- Covers the top and both sides of a control console, and lifts off for service.
- Datum: middle of the underside of the console's floor.
- Side lips of the floor: outer faces 480 mm apart, 36 mm high. Each has two holes for tapping screws of 4.2 mm, 24 mm up and 106 mm in front of and behind the datum.
- Front and rear walls: outer faces 306 mm apart, tops at 290 mm, each with an inward fold 18 mm deep.
- Load: a notebook computer or folders on top, 50 N.
- Air vents are in the rear wall and must stay free.
- Mains wiring inside, so the cover must only come off with a tool, and must be earthed. An earth lead with a ring terminal for M5 comes from the floor, long enough to lift the cover off.
- Indoors; seen by everyone who uses the machine. 12 a year.

Three sides from one sheet need only two folds and have no joints to gap. I cut the blank by laser from 1.5 mm DC01 steel and bend it to a U, 483 mm wide outside. That makes 480 mm inside, so the legs lie flat against the floor's lips.

Alone, the top would sag about 6 mm under 50 N over its 480 mm span. I don't stiffen it. At 292 mm overall height its underside lies 0.5 mm above the front and rear walls, and it comes to rest on their folds.

The depth is 318 mm, so the hood overhangs each wall by 6 mm. That hides the edges of the walls and leaves the vents open.

Four 4.5 mm holes, two near the foot of each side, take the screws. With these out, the hood lifts straight up.

The screws alone would not earth the hood surely, as its paint lies between. So it has an earth point of its own: an M5 x 16 stud, welded to the inside of the left side, 112 mm in front of the datum and 90 mm up. It is welded on before the hood is coated, and masked. The earth lead is bolted to this stud, and comes off it once the hood is lifted. With its nut the stud passes the front wall's fold by 18 mm, so the hood still lifts straight up.

The part in FreeCAD (millimetres):

```python
"""Console hood."""

import FreeCAD as App
import Part
from FreeCAD import Vector

M4, M5 = 4, 5
CLEAR = {M4: 4.5}  # holes for screws
CONSOLE_W, CONSOLE_D, CONSOLE_H, CONSOLE_T = 483, 318, 292, 1.5
CONSOLE_SCREW_Y = 106
CONSOLE_SCREW_Z = 24
HOOD_BOND_YZ = (-112, 90)  # earth stud
EARTH_STUD_L, STUD_FLANGE, STUD_FLANGE_T = 16, 6.5, 1
BOTH = (-1, 1)


def block(width, height, radius):
    """A block as deep as the console, standing on z = 0, with its left and right top edges rounded."""
    box = Part.makeBox(width, CONSOLE_D, height, Vector(-width / 2, -CONSOLE_D / 2, 0))
    edges = [e for e in box.Edges
             if abs(e.CenterOfMass.z - height) < 0.01 and abs(e.CenterOfMass.y) < 0.01]
    return box.makeFillet(radius, edges)


# a folded sheet, bent at an inside radius of one thickness
outside = block(CONSOLE_W, CONSOLE_H, 2 * CONSOLE_T)
inside = block(CONSOLE_W - 2 * CONSOLE_T, CONSOLE_H - CONSOLE_T, CONSOLE_T)
hood = outside.cut(inside)

# each drill runs through both sides
drills = [Part.makeCylinder(CLEAR[M4] / 2, CONSOLE_W + 2,
                            Vector(-CONSOLE_W / 2 - 1, b * CONSOLE_SCREW_Y, CONSOLE_SCREW_Z),
                            Vector(1, 0, 0))
          for b in BOTH]
hood = hood.cut(drills)

# the earth stud M5, welded inside the left side before the hood is coated, and masked
foot = Vector(CONSOLE_T - CONSOLE_W / 2, *HOOD_BOND_YZ)
flange = Part.makeCylinder(STUD_FLANGE / 2, STUD_FLANGE_T, foot, Vector(1, 0, 0))
stud = flange.fuse(Part.makeCylinder(M5 / 2, EARTH_STUD_L, foot, Vector(1, 0, 0)))
hood = hood.fuse(stud)

result = hood
Part.show(result)
```
